A tracked slope mower hangs its track, drive and deck lift on one upright wall per side. Design that wall. Datum: x forward from the rear idler axle, z up from the ground.

- Track beam: its top, at z 152, is welded to the outer face from x 59 forward. With the whole machine on one track, 1,770 N acts upward, 93 mm outside the wall.
- Drive: 50 mm axle tube at (164, 314), with four M8 bolts at ±35, ±20. A round plate, 160 mm across, 6 mm thick and cut off at z 350, is welded to the outer face under the bolts' heads and spreads the load. Track pull is 1,700 N, 1,530 N of it downward, also 93 mm outside.
- Rail, 50 mm high: inner face, top at z 350, x 232 to 738.
- Lift pivots: 29.8 mm bosses at (395, 330) and (680, 330), welded in.
- Actuator tail: M8 pin at (473, 381).
- Front cross member: x 738 to 790, z 302 to 350.
- Rear cross member: x 42 to 82, z 282 to 312, welded to the inner face.
- Posts: three upright box tubes, 40 × 20 × 2 mm, welded to the inner face and standing 20 mm off it, at x 62 (z 150 to 282), x 164 (z 140 to 272) and x 464 (z 140 to 300).
- Control box: floor at z 312, front wall at x 82, both welded on.
- Outdoors; 800 a year.

Everything here meets one flat plane, so I make the wall a single laser-cut plate of 4 mm S235, which welds well and puts every hole in true position without a drilling jig.

The load on the beam sets the thickness. The track pulls the drive down and the beam's wheels up, so its pull adds to the weight: (1,770 + 1,530) N × 93 mm is 307 N m. Across the lower part, 564 mm long less two 9 mm holes, the section is 546 × 4²/6 = 1,456 mm³, which gives 211 MPa. That is too near S235's yield point of 235 MPa, so the plate must not be used without its posts. With all three welded on, the second moment of area is 116,000 mm⁴ and the posts' inner faces lie 19.2 mm from the neutral axis, which gives 307,000 × 19.2/116,000 = 51 MPa.

Ahead of x 606 only the rail, the front pivot and the cross member need support, so the plate rises there to z 276, with a 38 mm radius in the throat. At the rear it steps down to z 312 for the box. An ear above the rail takes the outer end of the actuator's pin, which saves one of two separate lugs.

Boss holes are 30.1 mm and the drive hole 50.6 mm, for easy entry. The outline's edges are broken by 0.3 mm for hands and paint, except the step's level edge, which stays square for its weld to the box's floor.

The model, in FreeCAD:

```python
"""Side plate, drawn flat: x runs forward from the rear idler axle, y up from the ground, and the thickness lies along z."""

import math

import FreeCAD as App
import Part
from FreeCAD import Vector

CLEAR = {3: 3.4, 4: 4.5, 5: 5.5, 6: 6.6, 8: 9, 10: 11, 12: 13, 20: 20.6}  # clearance holes
PLATE = 4  # thickness
EDGE_BREAK = 0.3  # on the cut edges, which are brushed by hand before coating, as the plate is too long for the tumbler
PLATE_REAR, PLATE_FRONT, PLATE_FOOT = 42, 606, 140
NOSE_X, NOSE_UNDER, THROAT_R, NOSE_R = 790, 276, 38, 14
PLATE_HOLES, PLATE_HOLE_D = ((436, 192), (520, 192)), 9
RAIL_TOP = 350
DRIVE_X, DRIVE_Z = 164, 314
AXLE_TUBE_D, MOUNT_HOLES = 50, [(a * 35, b * 20) for a in (-1, 1) for b in (-1, 1)]
PIVOTS_X, PIVOT_Z = (395, 680), 330  # rear and front cranks
PIVOT_BOSS_D = 30
PIN_BOLT_HOLE = 8.4
TAIL_X = 473
TAIL_Z = 381
LUG_R = 11
BOX_FRONT = 82
BOX_FLOOR = 312


def outline(*corners):
    """A flat shape through corners (x, y), or (x, y, radius) where they are round."""
    points = [Vector(c[0], c[1], 0) for c in corners]
    turns = []  # start, middle and end of each corner
    for i, c in enumerate(corners):
        p = points[i]
        if len(c) > 2:
            back = (points[i - 1] - p).normalize()
            ahead = (points[(i + 1) % len(points)] - p).normalize()
            half = back.getAngle(ahead) / 2
            reach = c[2] / math.tan(half)
            middle = p + (back + ahead).normalize() * (c[2] / math.sin(half) - c[2])
            turns.append((p + back * reach, middle, p + ahead * reach))
        else:
            turns.append((p, None, p))
    edges = []
    for i, (start, middle, end) in enumerate(turns):
        edges.append(Part.LineSegment(turns[i - 1][2], start).toShape())
        if middle is not None:
            edges.append(Part.Arc(start, middle, end).toShape())
    return Part.Face(Part.Wire(edges))


def drilled(places, d):
    """Round holes through the plate, for the caller to cut."""
    return [Part.makeCylinder(d / 2, PLATE, Vector(x, y, 0)) for x, y in places]


def break_edges(piece, t, size, spare=()):
    """Chamfers a sheet piece's outline and cut-outs on both faces; round holes stay square for their screws and nuts. Size 0 leaves it as the laser cuts it."""
    if not size:
        return piece
    sharp = [e for e in piece.Edges
             if not e.isClosed() and abs(e.Length - t) > 0.001 and not any(e.isSame(s) for s in spare)]
    return piece.makeChamfer(size, sharp)


def mount_holes():
    holes = drilled([(0, 0)], AXLE_TUBE_D + 0.6) + drilled(MOUNT_HOLES, CLEAR[8])
    return [h.translated(Vector(DRIVE_X, DRIVE_Z, 0)) for h in holes]


def tail_lug():
    high = TAIL_Z - RAIL_TOP
    a, b = Vector(-LUG_R, 0, 0), Vector(LUG_R, 0, 0)
    c, d = Vector(LUG_R, high, 0), Vector(-LUG_R, high, 0)
    lug = Part.Wire([
        Part.LineSegment(a, b).toShape(),
        Part.LineSegment(b, c).toShape(),
        Part.Arc(c, Vector(0, high + LUG_R, 0), d).toShape(),
        Part.LineSegment(d, a).toShape(),
    ])
    return Part.Face(lug).extrude(Vector(0, 0, PLATE)).cut(drilled([(0, high)], PIN_BOLT_HOLE))


plate = outline((PLATE_REAR, PLATE_FOOT), (PLATE_FRONT, PLATE_FOOT), (PLATE_FRONT, NOSE_UNDER, THROAT_R), (NOSE_X, NOSE_UNDER, NOSE_R), (NOSE_X, RAIL_TOP),
                (BOX_FRONT, RAIL_TOP, 3), (BOX_FRONT, BOX_FLOOR), (PLATE_REAR, BOX_FLOOR)).extrude(Vector(0, 0, PLATE))
plate = plate.fuse(tail_lug().translated(Vector(TAIL_X, RAIL_TOP, 0))).removeSplitter()
plate = plate.cut(drilled([(x, PIVOT_Z) for x in PIVOTS_X], PIVOT_BOSS_D + 0.1)
                  + drilled(PLATE_HOLES, PLATE_HOLE_D)
                  + mount_holes())

# the step's level edge, which is welded to the box's floor, stays square
step = [e for e in plate.Edges if abs(e.CenterOfMass.y - BOX_FLOOR) < 0.1 and e.BoundBox.YLength < 0.1 and e.BoundBox.XLength > 1]
plate = break_edges(plate, PLATE, EDGE_BREAK, spare=step)

result = plate
Part.show(result)
```
